- Job: landing foot and edge guard under one motor of a quadcopter.
- Datum: the motor's axis at the arm's underside; x outward along the arm, y to its left from above, z up.
- The arm is 5 mm thick and 11.3 mm wide. Its motor pad has corners (x, y) at (-21, 5.65), (-7, 14.3), (14.3, 14.3), (14.3, -7), (20.3, -12.8), (9.5, -15.1), (-4.5, -13.6) and (-19.5, -5.65), well rounded except at the fifth.
- Four M3 motor screws, 10 mm long with 5.7 mm heads and set in medium thread lock, rise at x, y = ±8; the motor's foot above the arm is 3 mm thick.
- A 4.7 mm screw head on the axis must stay reachable by key.
- Ground at z = -9.5. The underside is free for 50 mm inboard.
- Load: the craft, 8.4 N, may land on one foot; expect scrapes on concrete.
- 6,000 a year.

The piece takes scrapes and landings, so it is moulded in TPU and held by the motor's own screws. Under each head lies 2 mm of TPU; with 5 mm of arm and 3 mm of motor foot, that uses the 10 mm screw exactly. TPU creeps under a head and the screw loses some of its pull, so the thread lock must keep it from backing out.

The floor is 2.8 mm thick and follows the pad. A rim 3.7 mm high wraps the pad's outer part, with 0.2 mm of play and a 1.1 mm wall. It stops 4 mm inboard of the axis, since knocks come from outside.

The skid reaches down 9.5 mm to the ground. It is 7 mm wide and slopes away inboard, so that it slides when it moves that way. Its sides are upright and its outer face stands at 74° to the ground, so it can still catch when it moves outward or across the arm. A solid block that thick would sink and cool slowly in the mould, so it is hollow from the top, with 2 mm walls; the arm covers the opening. A thin tail runs to 35.5 mm inboard under the arm. A 4.8 mm hole on the axis lets the key reach the shaft's screw.

The model, in FreeCAD:

```python
"""Arm guard B."""

import math
import FreeCAD as App
import Part
from FreeCAD import Vector

CORNERS = {"front left": (1, -1), "front right": (-1, -1), "rear right": (-1, 1), "rear left": (1, 1)}
ARM_W = 11.3
ARM_Z = 9.5
M3_HOLE = 3.2
MOTOR_PATTERN = 16
PAD_R = 14.3
PAD = [(-21, -ARM_W / 2, 18), (-7, -PAD_R, 13), (PAD_R, -PAD_R, PAD_R), (PAD_R, 7, 6), (20.3, 12.8, 1), (9.5, 15.1, 24), (-4.5, 13.6, 20), (-19.5, ARM_W / 2, 22)]
GUARD_WALL, GUARD_FLOOR, GUARD_RIM, GUARD_OPEN, GUARD_SEAT, HEAD_ROOM, RIM_PLAY = 1.3, 2.8, 3.7, -4, 2, 6.2, 0.2
GUARD_TAIL, SKID_W, SKID_WALL = -35.5, 7, 2
SKID = [(-2.8, -GUARD_FLOOR + 1, 0), (-5, -ARM_Z, 1), (-12.5, -ARM_Z, 2), (-21, -4, 25), (GUARD_TAIL, -1.5, 0)]


def outline(corners):
    """A face of straight sides in XY; each corner is (x, y, radius)."""
    spots, bends = [Vector(c[0], c[1], 0) for c in corners], []
    for k, here in enumerate(spots):
        back, on = (spots[k - 1] - here).normalize(), (spots[(k + 1) % len(spots)] - here).normalize()
        half, radius = back.getAngle(on) / 2, corners[k][2]
        run = radius / math.tan(half)
        crown = here + (back + on).normalize() * (radius / math.sin(half) - radius) if radius else None
        bends.append((here + back * run, crown, here + on * run))
    edges = []
    for (start, crown, end), following in zip(bends, bends[1:] + bends[:1]):
        if crown is not None:
            edges.append(Part.Arc(start, crown, end).toShape())
        if (following[0] - end).Length > 1e-6:
            edges.append(Part.LineSegment(end, following[0]).toShape())
    return Part.Face(Part.Wire(edges))


def flat(corners, low, high):
    """An outline in XY, solid from z = low to z = high."""
    return outline(corners).translated(Vector(0, 0, low)).extrude(Vector(0, 0, high - low))


def upright(corners, half):
    """An outline in XZ, solid for half each way along y."""
    face = outline(corners).rotated(Vector(0, 0, 0), Vector(1, 0, 0), 90)
    return face.translated(Vector(0, -half, 0)).extrude(Vector(0, 2 * half, 0))


def widened(corners, by):
    """An anticlockwise run of corners, moved outward; its two ends move square to it."""
    spots, out = [Vector(c[0], c[1], 0) for c in corners], []
    ways = [(b - a).normalize() for a, b in zip(spots, spots[1:])]
    for here, corner, before, after in zip(spots, corners, ways[:1] + ways, ways + ways[-1:]):
        n, m = Vector(before.y, -before.x, 0), Vector(after.y, -after.x, 0)
        moved = here + (n + m) * (by / (1 + n.dot(m)))
        out.append((moved.x, moved.y, corner[2] and corner[2] + math.copysign(by, before.cross(after).z)))
    return out


def four(x, y):
    return [(a * x, b * y) for a, b in CORNERS.values()]


MOTOR_BOLTS = four(MOTOR_PATTERN / 2, MOTOR_PATTERN / 2)


def make_arm_guard_a():
    """The guard of the other hand, which the last lines mirror in y: about the motor's axis, x along the arm, z = 0 at the arm's underside."""
    pad = [(GUARD_TAIL, -ARM_W / 2, 0), *PAD, (GUARD_TAIL, ARM_W / 2, 0)]
    guard = flat(widened(pad, GUARD_WALL), -GUARD_FLOOR, GUARD_RIM)
    guard = guard.cut(flat(widened(pad, RIM_PLAY), 0, GUARD_RIM))
    guard = guard.cut(Part.makeBox(40, 40, GUARD_RIM, Vector(GUARD_OPEN - 40, -20, 0)))
    taper = [(GUARD_TAIL, -SKID_W / 2, 1.5), (-21, -SKID_W / 2 - 1.5, 12), (GUARD_OPEN, -18, 0), (30, -18, 0), (30, 20, 0), (GUARD_OPEN, 18, 0), (-21, SKID_W / 2 + 1.5, 12), (GUARD_TAIL, SKID_W / 2, 1.5)]
    guard = guard.common(flat(taper, -ARM_Z, ARM_Z))
    guard = guard.cut(upright([(-13, -GUARD_FLOOR, 0), (GUARD_TAIL, -1.5, 0), (GUARD_TAIL, -GUARD_FLOOR, 0)], 20))
    skid = upright([(SKID[0][0], -1, 0), *SKID[:-1], (GUARD_TAIL + 2, -1.6, 0), (GUARD_TAIL + 2, -1, 0)], SKID_W / 2)
    guard = guard.fuse(skid).removeSplitter()
    hollow = [(SKID[0][0] - SKID_WALL, 0, 0), (SKID[1][0] - SKID_WALL, SKID_WALL - ARM_Z, 0.5), (SKID[2][0] + 0.5, SKID_WALL - ARM_Z, 1), (SKID[3][0], -1.6, 0), (SKID[3][0], 0, 0)]
    guard = guard.cut(upright(hollow, SKID_W / 2 - SKID_WALL))  # the skid is hollow under the arm
    for x, y in MOTOR_BOLTS:
        guard = guard.cut(Part.makeCylinder(M3_HOLE / 2, GUARD_FLOOR, Vector(x, y, -GUARD_FLOOR)))
        guard = guard.cut(Part.makeCylinder(HEAD_ROOM / 2, GUARD_FLOOR, Vector(x, y, -GUARD_SEAT - GUARD_FLOOR)))
    guard = guard.cut(Part.makeCylinder(2.4, GUARD_FLOOR, Vector(0, 0, -GUARD_FLOOR)))  # key hole to the shaft screw
    return guard.removeSplitter()


result = make_arm_guard_a().mirror(Vector(0, 0, 0), Vector(0, 1, 0))
Part.show(result)
```
